A video transmitter sits on four posts above a quadcopter's deck. The same posts tie the deck to the plate below.

- Datum: the deck's top face. The deck is 2.5 mm thick, with a 3.2 mm hole for each post.
- Below it is a 6 mm gap, filled round the post by a soft block with a 2.7 mm hole. The lower plate's top is 8.5 mm under the datum.
- An M2 screw comes up through the lower plate and enters the post by 3.5 mm. Another M2 screw holds the transmitter from above.
- The transmitter needs at least 3 mm of air below it, for wires.
- Once the aircraft is built, no tool can reach the post, yet it must not turn when either screw is driven.
- It stays in the deck for good.
- 12,000 a year.

With no room for a spanner, the post has to lock itself in the deck. I turn it from 6061-T6 aluminium with a knurl under the head, and press it in from above.

The knurl is 2 mm long, within the deck's 2.5 mm. It is turned to 3.25 mm, and rolling raises it a little further, so it bites in the 3.2 mm hole. A 0.4 mm taper leads it in.

The head is 3.8 mm across, so it stops on the deck, and stands 4 mm high for the wires. Below the knurl, a plain 3 mm shank passes through the soft block, which grips it by 0.15 mm a side. It ends 8.5 mm down, against the lower plate, so the screw clamps metal and the block isn't crushed.

Both ends are tapped M2, 5 mm deep. That leaves a wall of only 0.5 mm round the shank's thread, so the lower screw must be driven gently.

The model, in OpenSCAD:

```openscad
/*
Transmitter spacer. A straight knurl under the head is pressed into the deck, so that it cannot turn. The shank passes through the TPU, and a screw clamps the bottom plate to its end.
Tapped M2 from each end: for that screw and the transmitter's.
*/

$fn = 96;

PLATE_T = 2.5;
ARM_T = 6;
Z_BOTTOM = 4;
Z_ARM = Z_BOTTOM + PLATE_T;
Z_MIDDLE = Z_ARM + ARM_T;
Z_DECK = Z_MIDDLE + PLATE_T;
M2 = 2;
PITCH_M2 = 0.4;
CLEAR_M3 = 3.2;
VTX_SPACER_D = 3.8;
VTX_SPACER_L = 4;
VTX_SHANK_D = 3;
VTX_SHANK_L = Z_DECK - Z_ARM;
VTX_TAP = 5;
VTX_KNURL_D = CLEAR_M3 + 0.05;  // as turned: rolling raises the knurl about 0.15 more, to bite in the deck's drilled hole
VTX_KNURL_L = 2;
VTX_KNURL_LEAD = 0.4;
POST_EDGE = 0.2;
eps = 0.01;

module body() {
    head = VTX_SPACER_D / 2;
    knurl = VTX_KNURL_D / 2;
    shank = VTX_SHANK_D / 2;
    rotate_extrude()
        polygon([
            [0, -VTX_SHANK_L],
            [shank, -VTX_SHANK_L],
            [shank, -VTX_KNURL_L - VTX_KNURL_LEAD],
            [knurl, -VTX_KNURL_L],
            [knurl, 0],
            [head, 0],
            [head, VTX_SPACER_L - POST_EDGE],
            [head - POST_EDGE, VTX_SPACER_L],
            [0, VTX_SPACER_L]
        ]);
}

module spacer() {
    difference() {
        body();
        translate([0, 0, VTX_SPACER_L - VTX_TAP])
            cylinder(d = M2, h = VTX_TAP + eps);
        translate([0, 0, -VTX_SHANK_L - eps])
            cylinder(d = M2, h = VTX_TAP + eps);
        translate([0, 0, -VTX_SHANK_L - eps])
            cylinder(d = M2 - PITCH_M2, h = VTX_SHANK_L + VTX_SPACER_L + 2 * eps);
    }
}

spacer();
```
